This plate lies inside the side rails of two stainless cable trays and joins them across a gap of up to 5 mm, with 60 mm of rail free each way from mid-gap, 28.5 mm of clear height above and below rail mid-height, and 3 mm corner radii. Each rail has slots 7 mm high and 30 mm long, 10 mm apart, in rows at ±12.5 mm that may be 3 mm out and are cut off anywhere; in each row one M6 bolt enters from the cable side, and its 15 mm head needs a flat seat, while its neck, 6.4 mm square with 0.5 mm corner radii and 1.8 mm long, must neither turn nor protrude. Each bolt clamps with up to 6.1 kN, the plate carries a 1,500 N lengthwise pull, cables are dragged past in salt air, and 100,000 plates are needed a year.

Random cuts decide the hole pattern. Each 10 mm land blocks 16 mm for an M6 bolt, so three columns of upright slots at 12.5 mm pitch always leave one open in each row. The slots are 7 mm wide to hold the square neck and 18 mm long, which lets a bolt follow rows that are 3 mm out.

The sheet is 2 mm stainless steel 316, for the salt air and to contain the 1.8 mm neck. A flat plate could be only 51 mm high between the corner radii. Curling the long edges at 4 mm outside radius allows 56 mm and leaves about 40 mm² at a slot column, a mean 37 MPa under the pull. Bending comes on top and needs a test.

A 1.5 mm high rib stiffens the plate across its height at the gap. At this volume a progressive die makes every feature from coil. Corner reliefs end the lips 4 mm early, so parting cuts only flat metal. Tumbling removes burrs that would catch cables.

The model, in build123d:

```python
"""Connector plate, lying on its back: x runs along the trays from mid-gap, y up from rail mid-height, z from the rail towards the cables."""

from math import radians, sin
from build123d import *

LENGTH, HEIGHT, SHEET = 100, 56, 2
FORM_H = 1.5  # rib and dimples stand this far out of the front
LIP_ANGLE, BEND_R = 75, 2  # the long edges curl up to the same height, with no straight leg
SLOT_W, SLOT_L = 7, 18  # for M6 square-neck bolts
COLUMN_PITCH, ROW_PITCH = 12.5, 25
NOTCH_DEPTH, NOTCH_H, NOTCH_R = 2, 12.5, 0.5
RELIEF_W, RELIEF_H, RELIEF_R = 8, 8.5, 3.5  # a little squarer than a circle, to keep its shape through the curl
RIB_W, RIB_L = 6.5, 43
DIMPLE_PITCH, DIMPLE_FOOT, DIMPLE_TIP = 90, 5, 2
ROOT_R, TIP_R = 0.5, 0.3
LIP = radians(LIP_ANGLE)
BEND_START = HEIGHT / 2 - (BEND_R + SHEET) * sin(LIP)
RIB_R = ((RIB_W / 2) ** 2 + FORM_H**2) / (2 * FORM_H)
SLOTS = {(column, row): (column * COLUMN_PITCH, row * ROW_PITCH / 2)
         for column in (-3, -2, -1, 1, 2, 3) for row in (-1, 1)}


def embosses():
    """The rib and both dimples, standing on z = 0."""
    with BuildPart() as forms:
        with BuildSketch(Plane.XY.offset(FORM_H - RIB_R)):
            SlotCenterToCenter(RIB_L - RIB_W, 2 * RIB_R, rotation=90)
            split(bisect_by=Plane.YZ)
        revolve(axis=Axis((0, 0, FORM_H - RIB_R), (0, 1, 0)))
        split(bisect_by=Plane.XY)
        with GridLocations(DIMPLE_PITCH, 0, 2, 1):
            Cone(DIMPLE_FOOT / 2, DIMPLE_TIP / 2, FORM_H, align=(Align.CENTER, Align.CENTER, Align.MIN))
    return forms.part


forms = embosses()
with BuildPart() as plate:
    # Web with a curled lip on each long edge
    with BuildSketch(Plane.YZ):
        with BuildLine():
            web = Polyline((BEND_START, SHEET), (0, SHEET), (0, 0), (BEND_START, 0))
            inner = JernArc(web @ 0, (1, 0), BEND_R, LIP_ANGLE)
            outer = JernArc(web @ 1, (1, 0), BEND_R + SHEET, LIP_ANGLE)
            Line(inner @ 1, outer @ 1)
        make_face()
        mirror(about=Plane.YZ)
    extrude(amount=LENGTH / 2, both=True)
    # Rib and dimples
    with Locations((0, 0, SHEET)):
        add(forms)
    add(forms, mode=Mode.SUBTRACT)  # their hollows in the back
    back, floors, front, tips = plate.faces().filter_by(Plane.XY).group_by(Axis.Z)
    fillet(back[0].inner_wires().edges() + front[0].inner_wires().edges(), ROOT_R)
    fillet(floors.edges() + tips.edges(), TIP_R)
    # Slots, end notches and corner reliefs
    with BuildSketch():
        with Locations(*SLOTS.values()):
            SlotOverall(SLOT_L, SLOT_W, rotation=90)
        with GridLocations(LENGTH, ROW_PITCH, 2, 2):
            RectangleRounded(2 * NOTCH_DEPTH, NOTCH_H, NOTCH_R)
        with GridLocations(LENGTH, HEIGHT, 2, 2):
            RectangleRounded(RELIEF_W, RELIEF_H, RELIEF_R)
    extrude(amount=2 * SHEET, mode=Mode.SUBTRACT)

result = plate.part
```
